- Job: the upright column that carries a slewing rock breaker's pedestal down into its foundation.
- Datum: top of the concrete kerb, on the slewing axis.
- Below: it stands on an anchor ring whose top is at 40 mm, inside a steel socket of 700 mm bore that ends at 155 mm.
- Above: the pedestal's foot, a flat ring 870 mm outside and 620 mm inside, has its underside at 395 mm.
- Round it: two rings of 696.4 mm bore, slipped over it and welded on. The foot ring, 20 mm thick, rests on the socket's end. The flange, 25 mm thick, ends flush with the column's top, and the pedestal's foot is bolted to it. Ten gussets stand between the two.
- Load: an overturning moment of 267 kNm from any direction, as the boom slews.
- It is lowered into the socket on site. There it is welded through to the anchor ring from inside, and its foot ring to the socket from outside. The narrow space between the two is then closed at top and bottom.
- Outdoors, wet and dusty. 40 a year.

The moment can come from any side, so a round tube suits it. I run it in one piece from the anchor ring to the pedestal's face, 355 mm, so that the pedestal's foot bears directly on the pressed side, which passes the load to the anchor ring through the weld at its lower end.

The outside is 696 mm, which leaves 2 mm all round in the 700 mm socket for lowering it in. With a 25 mm wall the section modulus is 8.53 million mm3, so 267 kNm gives 31 MPa. That is low for S355 and leaves room for the welds at its ends.

The lower end can be welded only from inside. Left square, it would get a mere fillet at its inner edge. With a 10 mm throat and the whole moment on it, that fillet would see 267 kNm / (π x 323² mm2 x 10 mm) = 81 MPa, pulled and pressed in turn as the boom slews, with an open root. So this end has a 45 degree bevel from inside, 23 mm deep, which leaves a 2 mm land at the outside and lets the weld fill the wall. The filled joint has the tube's own section, and so sees its 31 MPa, pulled or pressed.

Tube of this size would be a special order. A laser-cut strip, rolled and seam-welded, gives the diameter that the socket asks for. The seam is ground flush outside, as a proud one would use up the 2 mm play in the socket, and the tube is then rolled again until it is round within 2 mm. The two rings leave it only 0.4 mm across, which is too tight for a rolled tube, so I ask their designer to cut both bores to 699 mm instead of 696.4 mm. That leaves 3 mm across, or about 1.5 mm all round, which the welds bridge, and the foot ring still rests on the socket's whole end.

One 6 mm hole goes through the wall, 60 mm above the lower end. It vents the closed gap to the inside while the last seam is welded.

CAD program (build123d, mm):

```python
"""Riser shell. Its z counts from its lower end, which stands 40 above the concrete kerb."""

from build123d import *

STUB_D, STUB_WALL, STUB_H = 730, 15, 155
ANCHOR_T = 40
RISER_WALL, RISER_PLAY, RISER_VENT_D, RISER_VENT_Z = 25, 2, 6, 60  # the shell runs down inside the stub to the anchor ring; the gap between them is vented
RISER_D, RISER_H = STUB_D - 2 * (STUB_WALL + RISER_PLAY), 195
RISER_LAND = 2  # the lower end is bevelled at 45 degrees from inside, down to this land, so that its weld fills the wall
RISER_FOOT_T = 20
RISER_TOP_T = 25
RISER_Z = STUB_H + RISER_FOOT_T
PEDESTAL_Z = RISER_Z + RISER_H + RISER_TOP_T
RISER_SHELL_L = PEDESTAL_Z - ANCHOR_T
CUT = Mode.SUBTRACT


def ring_plate(outside, bore, thickness, holes=(), hole=0):
    with BuildPart() as part:
        with BuildSketch():
            Circle(outside / 2)
            Circle(bore / 2, mode=CUT)
            if holes:
                with Locations(*holes):
                    Circle(hole / 2, mode=CUT)
        extrude(amount=thickness)
    return part.part


def tube(outside, wall, length):
    return ring_plate(outside, outside - 2 * wall, length)


RISER_VENT = Rot(0, 0, 180) * Pos(RISER_D / 2, 0, RISER_VENT_Z) * Rot(0, 90, 0)

with BuildPart() as part:
    add(tube(RISER_D, RISER_WALL, RISER_SHELL_L))
    land_r = RISER_D / 2 - RISER_LAND  # the bevel's radius at the lower end, halfway up the cone
    Cone(land_r + RISER_WALL, land_r - RISER_WALL, 2 * RISER_WALL, mode=CUT)
    with Locations(RISER_VENT):
        Hole(RISER_VENT_D / 2, 2 * RISER_WALL)

result = part.part
```
